A sampling hatch on a solvent cabinet hangs on two bought hinges. Hatch and cabinet front are both 2 mm stainless sheet, too thin to hold the hinge screws. This part gives the screws their thread; one sits behind the hatch, one behind the front.

- Datum: the hatch's mid-height, on the upright line of the screws.
- Each hinge is 50 mm high, centred 69 mm above or below the datum, with screws 15 mm either side of its centre.
- Screws: countersunk M6 x 12, through a 6 mm hinge leaf and the sheet. Their ends must not stick out behind.
- The hatch's edge is 15 mm from the screw line. Behind the front, a box wall stands 12.5 mm from it.
- The hatch weighs about 1.3 kg, its middle 108 mm from the hinge line, and swings 180 degrees.
- NMP vapour and drips.
- 80 a year, two for each cabinet.

In 2 mm sheet an M6 screw would find two turns of thread. A 4 mm strip behind the sheet gives four. It also uses up the screw exactly: 6 mm of leaf, 2 of sheet and 4 of strip make 12, so no end stands out.

The load is small. The hatch's 13 N at 108 mm, held by hinges 138 mm apart, pulls with 13 x 108 / 138 = 10 N.

I saw the strip from 20 x 4 flat bar in 304 stainless, which welds to the sheets and bears NMP, and tap four M6 holes at 54 and 84 mm above and below the middle. One strip serves both hinges, so all four threads are placed in one setting. At 198 mm it runs 5 mm past each hinge.

With the holes on its centre line, the 20 mm width stays 2.5 mm clear of the box wall. The strip is symmetrical, so the same piece fits hatch and front.

The model, in FreeCAD:

```python
"""Hatch hinge strip."""

import FreeCAD as App
import Part
from FreeCAD import Vector

STOP_W = 20
STOP_T = 4
HINGE = 50
HINGE_HOLES = 15
HATCH_HINGES = (-69, 69)


def hinge_holes(hinges, middle=0):
    return [middle + z + side * HINGE_HOLES for z in hinges for side in (-1, 1)]


def hinge_strip(hinges):
    length = 2 * hinges[-1] + HINGE + 10
    strip = Part.makeBox(STOP_W, length, STOP_T, Vector(-STOP_W / 2, -length / 2, -STOP_T))
    holes = [Part.makeCylinder(6 / 2, 40, Vector(0, z, -20)) for z in hinge_holes(hinges)]
    return strip.cut(holes)


result = hinge_strip(HATCH_HINGES)
Part.show(result)
```
